Caretakers push a dead 58 kg robot by a U-shaped handle of 31.75 mm aluminium tube. Its legs are 476 mm apart between centres and meet the cross bar in corners bent to a radius of 80 mm. Give the bar and corners a comfortable, non-slip covering that can't turn or creep under a push of 250 N. When the handle is stowed, a body panel comes within 27 mm of the tube's centre line. The surface is wiped with disinfectant. Yearly need: 2,000.

A sleeve can't easily be pushed round two tight corners, and a slit one would open and collect dirt. So the covering is moulded in TPE directly over the bent tube. It has no seam to glue, and since it runs round both corners it can't turn on the tube.

It is 39 mm across, which leaves a wall of 3.6 mm: enough to feel soft, and a good size for the hand. In the stowed position 7.5 mm remain to the panel.

The covering takes in the 316 mm straight bar, both corners and 40 mm of each leg beyond them, so a hand can also push at a corner. The section is round and constant all the way. The whole path lies in one plane, so the mould can part along the middle of the tube without slides.

The part in CadQuery (millimetres):

```python
"""Handle grip. TPE, moulded over the tube."""

import cadquery as cq

HANDLE_Y = 238
TUBE_D = 31.75
GRIP_D = 39
CORNER_R = 80
GRIP_LEG = 120

path = (
    cq.Workplane("XY")
    .moveTo(-GRIP_LEG, -HANDLE_Y)
    .lineTo(-CORNER_R, -HANDLE_Y)
    .tangentArcPoint((0, -HANDLE_Y + CORNER_R), relative=False)
    .lineTo(0, HANDLE_Y - CORNER_R)
    .tangentArcPoint((-CORNER_R, HANDLE_Y), relative=False)
    .lineTo(-GRIP_LEG, HANDLE_Y)
    .wire()
)
grip = (
    cq.Workplane(cq.Plane(origin=(-GRIP_LEG, -HANDLE_Y, 0), xDir=(0, 0, 1), normal=(1, 0, 0)))
    .circle(GRIP_D / 2)
    .circle(TUBE_D / 2)
    .sweep(path)
)

result = grip
```
